The side of a robot's box column is 350 mm wide and runs 3,155 mm up from its foot disc. The shop's laser table takes only 3 m, so the side is made in two lengths, and this is the lower one. It needs an opening through which a hand with a key reaches the motor inside. The upper length is 8 mm thick and is butt-welded on. The column's rear wall and a gusset are welded to it along its rear edge. A sheet cover of 212 × 244 closes the opening; its centre is 174 mm from the wall's front edge and 130 above the disc, and its four M6 screws stand 176 apart across and 208 up. At worst the column's foot bends under 6.2 kN m from front to rear, shared with an 8 mm wall opposite that has no such opening. We build 60 columns a year.

I cut the wall 255 mm high. That leaves 2,900 for the upper length, which fits the table, and the cover ends 3 mm below the joint instead of lying across it. The bead spreads about 5 mm to each side of the joint, so it must be ground flush on the outside, or the cover's upper edge rides on it.

It is 8 mm S235, flush with the plate above. The opening is 148 × 180, so the cover laps it by 32 all round. It sits near the middle of the width, where bending stress is low: the two walls still have a section modulus of about 314,000 mm³, and 6.2 kN m gives 20 MPa. Corner radii of 15 keep the stress from gathering.

The M6 threads are cut straight into the plate, whose 8 mm is enough for cover screws. The laser cuts outline and opening, and a jig places the threads. The free edges are broken by 0.4 for the fitter's hand; the two welded ends stay sharp. The rear edge is broken too, though it is welded; the seam fills that.

The part in CadQuery (millimetres):

```python
"""Foot wall. x = 0 lies 162 behind its front edge; y runs up from the disc, and z outward from the inner face."""

import cadquery as cq


def grid(xs, ys):
    return [(x, y) for x in xs for y in ys]


EDGE_BREAK = 0.4  # on the cut edges that a hand meets, of pieces that aren't tumbled
COL_FRONT = -162
COL_REAR = 188
WALL_T = 8
FOOT_WALL_H = 255  # the near wall is butt-welded from two lengths, to fit the laser's table
HATCH_X = 12
HATCH_Z = 130
HATCH_W = 212
HATCH_H = 244
HATCH_LAP = 32
HATCH_SCREWS = grid((-88, 88), (-104, 104))

window = (
    cq.Workplane("XY", origin=(HATCH_X, HATCH_Z, 0))
    .rect(HATCH_W - 2 * HATCH_LAP, HATCH_H - 2 * HATCH_LAP)
    .extrude(WALL_T)
    .edges("|Z")
    .fillet(15)
)

wall = (
    cq.Workplane("XY", origin=(COL_FRONT, 0, 0))
    .box(COL_REAR - COL_FRONT, FOOT_WALL_H, WALL_T, centered=False)
    .cut(window)
    .faces("|Z")
    .edges("not (<Y or >Y)")  # both ends are welded
    .chamfer(EDGE_BREAK)
    .faces(">Z")
    .workplane(origin=(HATCH_X, HATCH_Z, WALL_T))
    .pushPoints(HATCH_SCREWS)
    .hole(6)
)

result = wall
```
